Key holes in the wall of a coupling housing must be closed against dust when not in use.

- Hole: 6 mm, drilled square to a flat outer face, in anodised aluminium.
- The wall is 4.6 mm thick at its thinnest beside the hole. Behind it a coupling turns at up to 3,000 rpm, so nothing may reach through.
- The plug goes in by thumb, comes out with a fingernail or blade, and is used again many times.
- It must stay put under vibration.
- It should hide the hole's edge.
- There is no load, only indoor dust and a little oil.
- The yearly need is 4,500, three for each housing.

A soft TPE plug can grip a plain drilled hole, so the housing needs no groove or thread. The shank is 4 mm long and stays inside the thinnest wall.

The shank is 6.1 mm across and carries two rings of 6.4 mm. The rings do the gripping and sealing, and having two of them keeps the plug straight. The shank is hollow with a wall of about 1 mm, so it gives way under a thumb, and the section stays even for moulding.

The head is 10.6 mm across and 1 mm thick. It covers the hole's edge by 2.3 mm all round and gives a blade something to lift. Its top edge is rounded.

The mould parts under the head, and the rings are soft enough to be stripped out of it without slides.

The part in build123d (millimetres):

```python
"""Housing plug."""

from build123d import *

MOULD_R = 0.4
PLUG_HEAD_D, PLUG_HEAD_T = 10.6, 1
PLUG_HOLE_D, PLUG_L, PLUG_WALL = 6, 4, 1
PLUG_GRIP, PLUG_RING_GRIP, PLUG_RING_W, PLUG_RINGS_AT = 0.1, 0.4, 1, (1.2, 2.8)  # shank and rings


def revolved(*points):
    """A solid about z from its half section (radius, z)."""
    with BuildPart() as solid:
        with BuildSketch(Plane.XZ):
            Polygon(*points, align=None)
        revolve(axis=Axis.Z)
    return solid.part


hole_d = PLUG_HOLE_D
head_d = PLUG_HEAD_D
head_t = PLUG_HEAD_T
wall = PLUG_WALL
grip = PLUG_GRIP
ring_grip = PLUG_RING_GRIP

r, crest = (hole_d + grip) / 2, (hole_d + ring_grip) / 2
rings = [point for at in PLUG_RINGS_AT for point in ((r, PLUG_RING_W / 2 - at), (crest, 0.15 - at), (crest, -0.15 - at), (r, -PLUG_RING_W / 2 - at))]
with BuildPart() as plug:
    add(revolved((0, head_t), (head_d / 2, head_t), (head_d / 2, 0), (r, 0), *rings, (r - 0.3, -PLUG_L), (r - wall, -PLUG_L),
                 (r - wall - 0.1, -MOULD_R), (r - wall - 0.1 - MOULD_R, 0), (0, 0)))
    fillet(plug.edges().group_by(Axis.Z)[-1], head_t / 2)

result = plug.part
```
